- Carries the left side of a mortar blade from a rail block.
- Datum: block centre; x to the wall, z up.
- Block: M5 threads at (±16, ±25).
- Carriage beam, inboard: M6 at (52, -8) and (52, 25).
- Blade pins, 8 mm: (172, -34) and (303, -11).
- Trough underside: z = -21 from x = 131 to 270; it rises 62° to the rear and 55° to the front. Working edge at (379, 40).
- End switch: faces the wall at x = -42, 14 mm inboard of the arm, z = -11 at the lowest position. It senses 4 mm of gap; the carriage runs on 19 mm.
- Floor: 171 mm below at the lowest position.
- Load: 1,640 N down at the edge if the blade catches above this arm.
- Wet mortar; 300 a year.

A caught blade sets the material. At the rear pin hole the moment is 1,640 × 0.207 = 339 N m on about 1,100 mm³, or some 310 MPa. S235 would yield; S355 holds, at 4.76 mm thick.

The plate is laser-cut with its top edge following the trough 2 mm off the bends, and its belly hangs about 40 mm below the trough's floor, where the bending is. The rear pin has a round 8.6 mm hole and the front one an 11 mm slot, so welding error in the blade doesn't stop the pins.

Countersunk screws centre the arm on the block, so it can't slip round under load.

A tab at the rear is folded inboard at 9 mm inside radius and passes the switch at 2 mm. Its lower end reaches the switch 28 mm before the stop, 9 mm more than the run-on.

The part in OpenSCAD (millimetres):

```openscad
/*
Left arm. It has a flag for the end switch.

x points at the wall and y is up, with y = 0 on the floor at the lowest position; the block's centre is at (93, 171). z = 0 is the outer face, and z runs inboard.
*/

$fn = 180;
eps = 0.01;

T_PLATE = 4.76;
S355_BEND = 9;  // inside radius for this gauge
CLEAR_5 = 5.5;
CLEAR_6 = 6.6;
SUNK = 0.1;  // a countersunk head lies this far under the face
STAGE_Z = 125;
OUTER_RAIL_X = 93;
OUTER_BLOCK_Z = 171;
OUTER_PATTERN = [for (a = [-16, 16], b = [-25, 25]) [a, b]];
FOOT_SWITCH = [152, 160];
FOOT_FLAG_X = 53;  // 2 in front of the end switch's face, and clear of the cart when the mast tilts
FOOT_LEAD = 28;
FLAG_OVER = 13;
FLAG_TOP = 32;
ARM_REAR = 67;
ARM_TOP = 206;
ARM_FOOT = 122;
ARM_BELLY = [[200, ARM_FOOT, 20], [228, 106, 20], [320, 112, 60], [390, STAGE_Z, 10]];  // under the pan
CROSS_SCREWS = [[145, 163], [145, 196]];
BLADE_Z = 150;
TROUGH = [224, 363];
LIP_ANGLE = 118;
RAMP_ANGLE = 55;
ARM_HOLE = 8.6;
ARM_SLOT = 11;
BLADE_PINS = [[265, 137], [396, 160]];

function polar(length, angle, start = [0, 0]) = start + length * [cos(angle), sin(angle)];

function xy(p) = [p[0], p[1]];

// The arc of radius r that rounds corner p between its neighbours a and b.
function corner(a, p, b, r) =
    let (
        u = (a - p) / norm(a - p),
        v = (b - p) / norm(b - p),
        half = acos(u * v) / 2,
        centre = p + (u + v) / norm(u + v) * r / sin(half),
        first = p + u * r / tan(half) - centre,
        start = atan2(first[1], first[0]),
        sweep = sign(cross(v, u)) * (180 - 2 * half),
        steps = ceil($fn * abs(sweep) / 360)
    )
    [for (i = [0:steps]) polar(r, start + sweep * i / steps, centre)];

// A closed shape through [x, y] corners; a third number rounds that corner.
module outline(points) {
    n = len(points);
    polygon([
        for (i = [0:n - 1])
            let (p = points[i])
            each len(p) > 2
                ? corner(xy(points[(i + n - 1) % n]), xy(p), xy(points[(i + 1) % n]), p[2])
                : [p]
    ]);
}

function sunk_d(d) = 2.24 * d + 2 * SUNK;  // ISO 10642

module through_hole(d) {
    translate([0, 0, -eps])
        cylinder(h = T_PLATE + 2 * eps, d = d);
}

module countersunk_hole(d, head_d) {
    through_hole(d);
    translate([0, 0, -eps])
        cylinder(h = head_d / 2 + eps, r1 = head_d / 2 + eps, r2 = 0);
}

// The countersunk screws centre the arm on its block, so that it can't slip round.
module arm_plate() {
    lip = polar((ARM_TOP - BLADE_Z) / sin(LIP_ANGLE), LIP_ANGLE, [TROUGH[0] - 2, BLADE_Z]);
    ramp = polar(43, RAMP_ANGLE, [TROUGH[1] + 2, BLADE_Z]);
    difference() {
        linear_extrude(T_PLATE)
            outline([
                [ARM_REAR, ARM_FOOT, 2],
                each ARM_BELLY,
                [412, 150, 10],
                [412, 185, 5],
                [ramp[0], ramp[1], 4],
                [TROUGH[1] + 2, BLADE_Z, 4],
                [TROUGH[0] - 2, BLADE_Z, 8],
                [lip[0], lip[1], 4],
                [ARM_REAR, ARM_TOP, 2]
            ]);
        translate(BLADE_PINS[0])
            through_hole(ARM_HOLE);
        translate(BLADE_PINS[1])
            hull()
                for (side = [-1, 1])
                    translate([side * (ARM_SLOT - ARM_HOLE) / 2, 0])
                        through_hole(ARM_HOLE);
        for (p = OUTER_PATTERN)
            translate([OUTER_RAIL_X + p[0], OUTER_BLOCK_Z + p[1]])
                countersunk_hole(CLEAR_5, sunk_d(5));
        for (p = CROSS_SCREWS)
            translate(p)
                through_hole(CLEAR_6);
    }
}

module foot_flag() {
    translate([0, FOOT_SWITCH[1] + FLAG_OVER, 0])
        rotate([90, 0, 0])
            linear_extrude(FLAG_OVER + FOOT_LEAD)
                outline([
                    [FOOT_FLAG_X, FLAG_TOP],
                    [FOOT_FLAG_X, 0, S355_BEND + T_PLATE],
                    [ARM_REAR + 1, 0],
                    [ARM_REAR + 1, T_PLATE],
                    [FOOT_FLAG_X + T_PLATE, T_PLATE, S355_BEND],
                    [FOOT_FLAG_X + T_PLATE, FLAG_TOP]
                ]);
}

union() {
    arm_plate();
    foot_flag();
}
```
